- A wheeled heater stands on a folded tray whose side rims stop short of the rear castors. This part carries the rim's stiffness on to them and holds the hood's rear screw.
- Datum: the tray's front face, underside and outer side face.
- Rim: 2.5 mm thick, top 18.4 mm up, inner bend ending 4 mm up, rear end 273.9 mm back. A 3 mm relief slot follows, where the 2.5 mm floor is 268 mm wide.
- Castor axles: 4 and 340 mm back. Back plate: 364.5 mm.
- Tower shell: front plate 19 mm up, feet 6 mm from the outer side face.
- Hood: M4 screw 236 mm back, 26 mm up, in a rivet nut with a 6 mm body.
- A 400 N lean at 272 mm puts 400 × 268/336 = 320 N on the rear castors and about 240 N on each rear hood screw.
- 1,000 a year, one per side.

Where the rims end, the tray alone would be just a flat floor as far as the rear castors. Its second moment is 268 × 2.5³/12 = 349 mm⁴. Two upright ribs add 2 × 2.5 × 13.4³/12 = 1,003 mm⁴, even before their height above the floor counts.

Each rib is a flat laser-cut blank of 2.5 mm DC01, welded to the tray and coated with it. It starts 200 mm back, so it overlaps the rim by 74 mm, and ends at 360 mm, beyond the castor's axle. Its top is level with the rim, 0.6 mm under the tower's front plate. Along the rim its lower edge stays 1 mm above the bend; behind the relief slot it steps down to stand on the floor.

A 24 mm wide tab rises from the same blank to 34 mm for the hood screw, which saves a separate lug. Its 6.2 mm hole leaves room for the coating round the rivet nut.

The model, in CadQuery:

```python
"""Tray rib.

y and z count from the tray's front face and underside. x = 0 is the middle of
the rib's thickness, 3.75 mm in from the tray's outer side face.
"""

import cadquery as cq

RIM_H = 19
TOWER_Y = 273
TRAY_T = 2.5  # tray, ribs, lugs and yoke store
SHEET = 1.5  # hood and towers
SEAM = 0.6  # between covers that are not welded together, before coating
COAT_ROOM = 0.2  # what the powder coat takes from a hole
RELIEF = 3  # round-ended slots beside a flange
COVER_Y = TOWER_Y + SHEET  # inner face of the front plate
RIM_END = COVER_Y - SEAM
RIVET_NUT_D = 6 + COAT_ROOM
HOOD_SCREW_Y = (45, 236)
HOOD_SCREW_H = 26
LUG_W, LUG_BELOW, LUG_ABOVE = 24, 21, 8  # about the hood screw
RIB_Y, RIB_L = 200, 160  # it carries the rim on inside the towers to the rear castors


def make_hood_lug():
    return (
        cq.Workplane("YZ")
        .moveTo(0, -LUG_BELOW)
        .rect(LUG_W, LUG_BELOW + LUG_ABOVE, centered=(True, False))
        .extrude(TRAY_T / 2, both=True)
        .edges("|X")
        .edges(">Z")
        .fillet(5)
        .faces(">X")
        .workplane(origin=(0, 0, 0))
        .hole(RIVET_NUT_D)
    )


rib = (
    cq.Workplane("YZ")
    .polyline(
        [
            (RIB_Y, RIM_H - SEAM),
            (RIB_Y, HOOD_SCREW_H - LUG_BELOW),
            (RIM_END + RELIEF, HOOD_SCREW_H - LUG_BELOW),
            (RIM_END + RELIEF, TRAY_T),  # behind the rim it stands on the floor
            (RIB_Y + RIB_L, TRAY_T),
            (RIB_Y + RIB_L, RIM_H - SEAM),
        ]
    )
    .close()
    .extrude(TRAY_T / 2, both=True)
    .edges("|X")
    .edges(">Z")
    .fillet(5)
    .union(make_hood_lug().translate((0, HOOD_SCREW_Y[1], HOOD_SCREW_H)))
)

result = rib
```
